This piece covers the back of the little finger in a powered training glove. Air bellows lie on it, push lengthwise with up to 19 N and curl the finger; the piece has to hold them back, yet stretch by about a third at 7 N.

Measure along the piece from its seam with the knuckle strip, which is 21 wide and 2 thick. The finger is 15 across, with joints at 22 and 41. Bellows holders, 17 wide and 6 long, sit at 10.5 and 31. From 34 to 46.5 the piece turns down by 30° under a curved bellows. An end cap then needs 8 mm of flat.

A pocket under the finger is joined to both edges from 8 onward. It is 24.5 wide at its mouth, and its underside lies 18.6 below the back's outer face. Expect sweat and daily use. Quantity: 30,000 a year.

Holding back a thrust while stretching by a third is a job for stretch cloth: neoprene faced with knit, 2 mm thick like the strip, so the two edges can be butted and sewn flat. It is die-cut, and the blank is flat; the bends come from sewing it to the pocket.

It starts 21 wide at the strip and flares over the first 8 mm to 25.8, just wider than the pocket that begins there. From there the edges run parallel, so both bellows holders and the cap have cloth on each side. Toward the end it narrows to 24, with corners of radius 9 that follow the fingertip.

Beyond the cap's flat it turns down by another 25° over the nail, on an inside radius of 8. At 55° in all it reaches the pocket's underside, which makes the blank 67.6 long. There is no seam allowance, since the edges meet without overlap.

The model, in build123d:

```python
"""Little finger back. It is modelled upside down: Y runs from the seam with the knuckle strip toward the fingertip,
the outer face starts on z = 0, and +Z points down into the finger."""

import math
from build123d import *

BRACKET_L = 6
AXIS_H = 9.5
CAP_L = 8
TIP_L, TIP_BEND, NAIL_R = 18, 30, 8
NAIL_BEND, LITTLE_NAIL_BEND = 45, 25
TIP_R = TIP_L / math.radians(TIP_BEND)
CLOTH = 2
POCKET_T = 1.5
FINGER_R, LITTLE_R, THUMB_R, FINGER_PLAY = 8.9, 7.5, 10.2, 0.1  # the wearer's fingers
DOME_R, DOME_AT, DOME_FLARE = 13, 41, 2  # the thumb's pocket: radius of its end, how far along its centre lies, and the lean of its sides
STRIP_W = 21
BACK_W = 25.8
BACK_TIP_R = 9
RING_ROLL, LITTLE_ROLL, THUMB_ROLL = ((19, 0), 0, 6, 8), ((54, 0), -12, 50, 8), ((-65, 0), 205, 78, 10)
DIGITS = {
    "index": ([], (-11.5, -5), 8, (42, 25, 21), (-45, -24.5, -4, 16.5, 37, 57.5), (-19, 29), 21.5),
    "middle": ([], (12, 0), 13, (46, 27, 22), (-48.5, -28, -7.5, 13, 28.5, 49, 64.5), (-12, 36), 28.5),
    "ring": ([RING_ROLL], (39, -3), 13, (42, 25, 21), (-45, -24.5, -4, 16.5, 37, 57.5), (-19, 29), 21.5),
    "little": ([RING_ROLL, LITTLE_ROLL], (65.5, -27), 17, (35, 19, 20), (-43.5, -28, -7.5, 8, 23.5, 44), (-16.5, 13), 21),
    "thumb": ([THUMB_ROLL], (-68, -47), -42, (32, 25), (-25, -4.5, 11, 26.5), (-9.5, 16), 9.5),
}


def sin(a):
    return math.sin(math.radians(a))


def cos(a):
    return math.cos(math.radians(a))


def tan(a):
    return math.tan(math.radians(a))


def spot(place, *point):
    return (place * Pos(*point)).position


def way(place, *direction):
    return spot(place, *direction) - place.position


def allowance(roll, thick):
    return math.radians(roll[2]) * (roll[3] + thick / 2)


def roll_frame(roll, thick):
    """Where a roll begins on the flat: X runs into it, Y along it."""
    return Pos(*roll[0]) * Rot(0, 0, roll[1]) * Pos(-allowance(roll, thick) / 2, 0)


def rolled(rolls, thick=CLOTH, share=1):
    """Where the flat beyond a chain of rolls comes to lie; the last is rolled through a share of its angle."""
    place = Location()
    for roll in rolls:
        part, frame, r = share if roll is rolls[-1] else 1, roll_frame(roll, thick), roll[3] + thick
        place = place * frame * Pos(0, 0, r) * Rot(0, -roll[2] * part, 0) * Pos(-allowance(roll, thick) * part, 0, -r) * frame.inverse()
    return place


def blank(outline):
    """The flat face inside corners (x, y) or (x, y, radius)."""
    with BuildSketch() as flat:
        Polygon(*[p[:2] for p in outline], align=None)
        for x, y, *radius in outline:
            if radius:
                fillet(flat.vertices().sort_by_distance((x, y, 0))[0], radius[0])
    return flat.face()


def cloth(outline, thick, *chains):
    """The blank as it is worn: flats and rolls, chain by chain outward from the flat between them."""
    flat, solids = blank(outline), []
    side = lambda roll, x: Plane(roll_frame(roll, thick) * Pos(x, 0) * Rot(0, 90, 0))
    slab = lambda face: [Solid.extrude(f, (0, 0, thick)) for f in face.faces()]
    middle = flat
    for chain in chains:
        middle = split(middle, side(chain[0], 0), Keep.BOTTOM, mode=Mode.PRIVATE)
        for k, roll in enumerate(chain):
            wide, frame, sections = allowance(roll, thick), roll_frame(roll, thick), []
            steps = max(4, min(round(wide), 28))
            for j in range(steps + 1):
                ruling = Edge.make_line(spot(frame, wide * j / steps, -400), spot(frame, wide * j / steps, 400))
                ends = sorted((Vector(v) for e in ShapeList(flat.intersect(ruling)).edges() for v in e.vertices()), key=lambda v: v.dot(way(frame, 0, 1)))
                a, b, up = ends[0], ends[-1], Vector(0, 0, thick)
                sections.append(rolled(chain[:k + 1], thick, j / steps) * Wire.make_polygon([a, b, b + up, a + up]))
            solids.append(Solid.make_loft(sections))
            beyond = split(flat, side(roll, wide), Keep.TOP, mode=Mode.PRIVATE)
            if k + 1 < len(chain):
                beyond = split(beyond, side(chain[k + 1], 0), Keep.BOTTOM, mode=Mode.PRIVATE)
            solids += [rolled(chain[:k + 1], thick) * s for s in slab(beyond)]
    with BuildPart() as part:
        first, *rest = slab(middle) + solids
        add(first.fuse(*rest, glue=True, tol=1e-4) if rest else first, clean=False)
    return part.part


def finger_r(name):
    return {"little": LITTLE_R, "thumb": THUMB_R}.get(name, FINGER_R)


def finger_z(name):
    """The wearer's finger has its axis so far under the outer face of the cloth."""
    return CLOTH + FINGER_PLAY + finger_r(name)


def pocket_z(name):
    return finger_z(name) + finger_r(name) + POCKET_T


def seams(name):
    return DIGITS[name][5]


def mouth(name):
    return DIGITS[name][6]


def tip_start(name):
    return DIGITS[name][4][-1] + BRACKET_L / 2


def nail_bend(name):
    return LITTLE_NAIL_BEND if name == "little" else NAIL_BEND


def tip_rolls(name, start):
    """The two rolls that carry a finger's back over the nail; the tip cap sits between them."""
    first = (None, 90, TIP_BEND, TIP_R - AXIS_H - CLOTH)
    second = (None, 90, nail_bend(name), NAIL_R)
    a, b = allowance(first, CLOTH), allowance(second, CLOTH)
    return [((0, start + a / 2), *first[1:]), ((0, start + a + CAP_L + b / 2), *second[1:])]


def nail_line(name):
    """Corners (along, deep) of the inner face of a finger's back, from where it begins to bend to the pocket's front."""
    r, ease = TIP_R - AXIS_H - CLOTH, NAIL_R * tan(nail_bend(name) / 2)
    lead = r * tan(TIP_BEND / 2)
    second = (lead + (lead + CAP_L + ease) * cos(TIP_BEND), CLOTH + (lead + CAP_L + ease) * sin(TIP_BEND))
    return [(lead, CLOTH), second, (second[0] + (pocket_z(name) - second[1]) / tan(TIP_BEND + nail_bend(name)), pocket_z(name))]


def eased(points):
    """A run of corners, each rounded as far as its neighbours leave room."""
    legs = [Vector(b) - Vector(a) for a, b in zip(points, points[1:])]
    radii = [min(0.45 * min(a.length, b.length) / tan(a.get_angle(b) / 2), 60) for a, b in zip(legs, legs[1:])]
    return [points[0], *[(*p, r) for p, r in zip(points[1:], radii)], points[-1]]


def dome_r(z, inset=0):
    """Half the width of the thumb's pocket, at z under the outer face of the cloth."""
    return (DOME_R - inset) / cos(DOME_FLARE) + (pocket_z("thumb") - DOME_R - z) * tan(DOME_FLARE)


def over_nail(y):
    """At y along the thumb: how deep the inner face of its back lies, and how far that is along the flat blank."""
    r, past = TIP_R - AXIS_H - CLOTH, y - tip_start("thumb")
    bent = math.asin(min(max(past / r, 0), sin(TIP_BEND)))
    flat = (past - r * math.sin(bent)) / math.cos(bent)
    return CLOTH + r * (1 - math.cos(bent)) + flat * math.sin(bent), tip_start("thumb") - seams("thumb")[1] + (r + CLOTH / 2) * bent + flat


def round_dome(angle, depth, inset):
    """A point so far round the end of the thumb's pocket; depth gives its z from its y."""
    z = CLOTH
    for _ in range(4):
        r = dome_r(z, inset)
        z = depth(DOME_AT + r * sin(angle))
    return r * cos(angle), DOME_AT + r * sin(angle), z


def thumb_back_pattern():
    """It runs on straight under the tip cap, and its round end is sewn inside the pocket's."""
    rolls, half = tip_rolls("thumb", tip_start("thumb") - seams("thumb")[1])[:1], dome_r(CLOTH, POCKET_T)
    rim, shoulder = [round_dome(a, lambda y: over_nail(y)[0], POCKET_T) for a in range(15, 166, 30)], rolls[0][0][1]
    return eased([(half, 0), (half, shoulder), *[(x, over_nail(y)[1]) for x, y, _ in rim], (-half, shoulder), (-half, 0)]), CLOTH, rolls


def back_pattern(name):
    if name == "thumb":
        return thumb_back_pattern()
    seam = seams(name)[1]
    rolls, (_, second, tip) = tip_rolls(name, tip_start(name) - seam), nail_line(name)
    last = rolls[1][0][1] + allowance(rolls[1], CLOTH) / 2 - NAIL_R * tan(nail_bend(name) / 2) + math.dist(second, tip)
    flare = [(STRIP_W / 2, 0), (BACK_W / 2, mouth(name) - seam, 5)] if name == "little" else [(BACK_W / 2, 0)]
    half = [*flare, (BACK_W / 2, rolls[0][0][1], 60), (BACK_W / 2 - 0.9, last + 0.4, BACK_TIP_R)]
    return [*half, *[(-x, *rest) for x, *rest in half[::-1]]], CLOTH, rolls


result = cloth(*back_pattern('little'))
```
